A robot's tool shaft is lifted by turning a ball nut. This part takes the belt's drive to the nut. Heights are from the nut's end face, positive along the nut.

- Nut Ø40 mm, with six M4 threads on a 31 mm circle in its end. The 20 mm shaft passes through.
- HTD 5M belt, 9 mm wide, its edges at −6 and +3 mm. The motor's pulley has 21 teeth and no flanges, and the nut must turn at 1/1.714 of its speed.
- Free room 64 mm across, from −11 to +7 mm.
- Torque 1.1 N m rated, 3.8 N m peak, both ways, without backlash; up to 3,700 rpm.
- Clean and dry, indoors.
- 1,000 a year.

The ratio gives 21 × 1.714 = 36 teeth and an outside of 56.2 mm. As the motor's pulley has no flanges, this one must guide the belt on both sides.

Two solid flanges would shut the tooth cutter in. So one flange, 60 mm across and 1 mm thick, is turned in one piece with the pulley, and the other end stays open. There a 50.05 mm boss takes a separate ring, pressed on after milling. The groove bottoms lie on 51.8 mm, so the cutter clears the boss.

A 40 mm seat, 5.5 mm deep, centres the pulley on the nut. Six M4 screws go through an 8 mm web with their heads sunk. At peak torque each carries 3.8 / 0.0155 / 6 = 41 N, which friction holds. The 21 mm bore clears the shaft.

Aluminium 6061 keeps the turning mass low. Hard anodising protects the teeth and takes up the last play in the grooves.

CAD program (CadQuery, mm):

```python
"""Screw nut pulley, its outer face on z = 0; the nut's end face lies at z = 8, and z runs along the nut."""

import math
import cadquery as cq

LEAD_IN = 0.5
CLEAR = {2: 2.4, 3: 3.4, 4: 4.5, 5: 5.5, 6: 6.6, 8: 9}
COUNTERBORE = {3: 6, 4: 7.5, 5: 9.5, 6: 11, 8: 14}


def ring(diameter, count, start=None):
    """Points evenly spaced on a circle; by default they straddle the x axis."""
    turns = [math.radians((180 / count if start is None else start) + 360 * k / count) for k in range(count)]
    return [(diameter / 2 * math.cos(a), diameter / 2 * math.sin(a)) for a in turns]


BELT_PITCH = 5
BELT_LAND = 0.57
GROOVE_R, GROOVE_DEPTH, GROOVE_FLARE, GROOVE_TIP_R = 1.5, 2.2, 6, 0.4  # HTD 5M groove without backlash: the anodising takes up the last 0.03
GROOVE_INSET = BELT_LAND + GROOVE_DEPTH - GROOVE_R
J3_BELT = dict(large=36, width=9)
BELT_SIDE, PULLEY_FLANGE_T, PULLEY_FLANGE_H = 1, 1, 2


def pitch_radius(teeth):
    return teeth * BELT_PITCH / (2 * math.pi)


NUT_D = 40
NUT_PULLEY_HOLES = ring(31, 6)
PULLEY_WEB, PULLEY_SEAT, PULLEY_BORE = 8, 3.5, 21
FLANGE_RING, FLANGE_PRESS = (50, 1.5), 0.05  # bore and thickness of a pressed-on flange


def pulley_diameter(teeth):
    return round(2 * (pitch_radius(teeth) - BELT_LAND), 2)


def face_width(belt):
    return belt["width"] + 2 * BELT_SIDE


def flange_diameter(teeth):
    return round(pulley_diameter(teeth) + 2 * PULLEY_FLANGE_H)


def toothed(teeth, z0, z1):
    """A pulley's rim: round-bottomed grooves with flared flanks and rounded tips."""
    centre, rim = pitch_radius(teeth) - GROOVE_INSET, pulley_diameter(teeth) / 2
    flare = math.radians(GROOVE_FLARE)
    x, y = -GROOVE_R * math.sin(flare), GROOVE_R * math.cos(flare)
    mouth = y + (2 - x) * math.tan(flare)
    groove = (
        cq.Workplane("XY")
        .moveTo(x, -y)
        .lineTo(2, -mouth)
        .lineTo(2, mouth)
        .lineTo(x, y)
        .threePointArc((-GROOVE_R, 0), (x, -y))
        .close()
        .extrude(z1 - z0)
    )
    grooves = (
        cq.Workplane("XY", origin=(0, 0, z0))
        .polarArray(centre, 0, 360, teeth)
        .eachpoint(groove.val(), useLocalCoordinates=True)
    )
    return (
        cq.Workplane("XY", origin=(0, 0, z0))
        .circle(rim)
        .extrude(z1 - z0)
        .cut(grooves)
        .edges("|Z")
        .filter(lambda e: math.hypot(e.Center().x, e.Center().y) > rim - 0.01)
        .fillet(GROOVE_TIP_R)
    )


belt = J3_BELT

low = PULLEY_FLANGE_T
high = low + face_width(belt)
top = high + FLANGE_RING[1]

flange = cq.Workplane("XY").circle(flange_diameter(belt["large"]) / 2).extrude(low)
flange_seat = (
    cq.Workplane("XY", origin=(0, 0, high))
    .circle((FLANGE_RING[0] + FLANGE_PRESS) / 2)
    .extrude(top - high)
)

pulley = (
    toothed(belt["large"], low, high)
    .union(flange)
    .union(flange_seat)
    .faces(">Z")
    .workplane(origin=(0, 0, 0))
    .cboreHole(PULLEY_BORE, NUT_D, top - PULLEY_WEB)
    .faces(">Z")
    .edges(cq.selectors.RadiusNthSelector(0))
    .chamfer(LEAD_IN)
    .faces("<Z")
    .workplane(origin=(0, 0, 0))
    .pushPoints(NUT_PULLEY_HOLES)
    .cboreHole(CLEAR[4], COUNTERBORE[4], PULLEY_WEB - PULLEY_SEAT)
)

result = pulley
```
